A desk clamp's screw pushes up with as much as 4.2 kN, and the desk may be soft chipboard. Design the plate that goes between them. It should keep the pressure on the wood under 5 MPa and stand still on the desk while the screw turns.

The datum is the screw's shoulder, a ring of 9.6 mm outside diameter on which the plate rides. Above it a tip 7 mm across and 3.5 mm high passes through the plate. On the tip sit a washer, 9 mm across and 0.8 mm thick, and a screw head 3.1 mm high. Neither may touch the desk.

The clamp's upright leg stands 41.7 mm from the screw's axis, and the plate must be able to turn past it. Rooms are dry. Yearly need: 20,000.

The washer and screw head end 7.4 mm above the shoulder, so the plate has to be a dish with its rim higher than that. The rim's top stands at 8.04 mm, which keeps the head 0.64 mm off the desk.

The outline is an oblong of 78 x 42 mm. Its ends reach 39 mm from the axis and pass the upright leg with 2.7 mm to spare. About 1,100 mm² of the rim is flat, so 4.2 kN presses on the wood with 3.8 MPa.

I choose S355 sheet, 3.04 mm thick, blanked, dished, trimmed and pierced, then zinc plated. The dish is only 5 mm deep, with sides at 35 degrees and wide bend radii, so the press forms it easily. Its floor stays flat over about 9.5 mm, enough for the 9 mm washer.

The 7.4 mm hole leaves 0.4 mm of play on the tip. The plate can therefore stop against the desk while the screw goes on turning.

The model, in OpenSCAD:

```openscad
// Pressure plate.

$fn = 96;

dish_l = 78;
dish_w = 42;
dish_t = 3.04;
dish_depth = 5;
dish_floor_r = 6.8;
dish_slope = 35;
dish_bend_r = 3.5;
dish_hole = 7.4;
run = (dish_l - dish_w) / 2;

bend_step = dish_slope / 12;
eps = 0.01;

// Half the section of the pressure plate's lower face (lift 0) or upper face, out to the radius rim.
function dish_face(lift, rim) =
    let (
        foot = dish_floor_r - lift * tan(dish_slope / 2),
        knee = foot + dish_depth / tan(dish_slope),
        top = lift + dish_depth,
        foot_r = dish_bend_r + dish_t - lift,
        knee_r = dish_bend_r + lift,
        // distance from each corner to the ends of its bend
        a = foot_r * tan(dish_slope / 2),
        b = knee_r * tan(dish_slope / 2)
    )
    [
        [0, lift],
        for (i = [0:12])
            let (t = i * bend_step)
            [foot - a + foot_r * sin(t), lift + foot_r * (1 - cos(t))],
        for (i = [12:-1:0])
            let (t = i * bend_step)
            [knee + b - knee_r * sin(t), top - knee_r * (1 - cos(t))],
        [rim, top]
    ];

// Half the section of the pressure plate, at the centre of its round end.
module section() {
    lower = dish_face(0, dish_w / 2);
    upper = dish_face(dish_t, dish_w / 2);
    polygon(concat(lower, [for (i = [len(upper) - 1:-1:0]) upper[i]]));
}

module round_end() {
    translate([run, 0, 0])
        rotate([0, 0, -90])
            rotate_extrude(angle = 180)
                section();
}

module straight() {
    rotate([90, 0, 90])
        linear_extrude(2 * run, center = true) {
            section();
            mirror([1, 0]) section();
        }
}

difference() {
    union() {
        straight();
        round_end();
        mirror([1, 0, 0]) round_end();
    }
    translate([0, 0, -eps])
        cylinder(d = dish_hole, h = dish_depth + eps);
}
```
